We need 4,000,000 of these a year to close wire clamps in a rail terminal. All heights are from the top of a half-hard copper bar, on which the tip stands and turns.

A steel yoke with an M3 × 0.5 thread, 1.9 mm long, hangs on the screw. The thread's lower end travels from 0.1 to 5.0 mm. Above it a plastic tower guides the shank in a 3.2 mm bore from 7.3 to 8.7 mm. The bore then widens to 4.2 mm. Two plastic nibs, 3.7 mm apart from 11.8 mm up, must let the head snap in and then keep it there. The tower should carry none of the clamping force.

The fitter uses a 0.6 × 3.5 mm blade, with 0.5 Nm and a push of 60 N. The thrust on the bar is 800 N. Dry cabinet, −50 to 100 °C.

Four million small headed pieces suit cold heading with a rolled thread. I take 23MnB4, which heads well and then hardens, so the slot's edges stand the blade. Zinc protects it.

The yoke's thread ends 6.9 mm up at full lift, and the tower's shoulder lies at 8.7 mm. A 9 mm shank covers the travel and keeps the head 0.3 mm clear of the shoulder, so the thrust goes to the bar.

The head is 4 mm across: 0.1 mm free in its bore on each side, and caught 0.15 mm by each nib. At 2.5 mm high it ends 0.3 mm below the nibs' lands. Its edges are rounded at 0.2 mm.

The slot is 0.8 mm wide for the 0.6 mm blade and 1.1 mm deep, which leaves 1.4 mm of head beneath it. A 0.4 mm chamfer starts the thread in the yoke and leaves a 2.2 mm flat: 800 / 3.8 = 210 MPa on the copper.

The part in FreeCAD (millimetres):

```python
"""Clamping screw."""

import FreeCAD as App
import Part
from FreeCAD import Vector

THREAD = 3
SHANK = 9
HEAD_D, HEAD_H, HEAD_R, SLOT_W, SLOT_DEPTH, TIP = 4, 2.5, 0.2, 0.8, 1.1, 0.4  # head and tip

tip = Part.makeCone(THREAD / 2 - TIP, THREAD / 2, TIP)
shank = Part.makeCylinder(THREAD / 2, SHANK - TIP, Vector(0, 0, TIP))

head = Part.makeCylinder(HEAD_D / 2, HEAD_H, Vector(0, 0, SHANK))
head = head.makeFillet(HEAD_R, [e for e in head.Edges if isinstance(e.Curve, Part.Circle)])

screw = tip.multiFuse([shank, head]).removeSplitter()

# the slot runs out past the head on both sides
slot = Part.makeBox(2 * HEAD_D, SLOT_W, 2 * SLOT_DEPTH,
                    Vector(-HEAD_D, -SLOT_W / 2, SHANK + HEAD_H - SLOT_DEPTH))
screw = screw.cut(slot)

result = screw
Part.show(result)
```
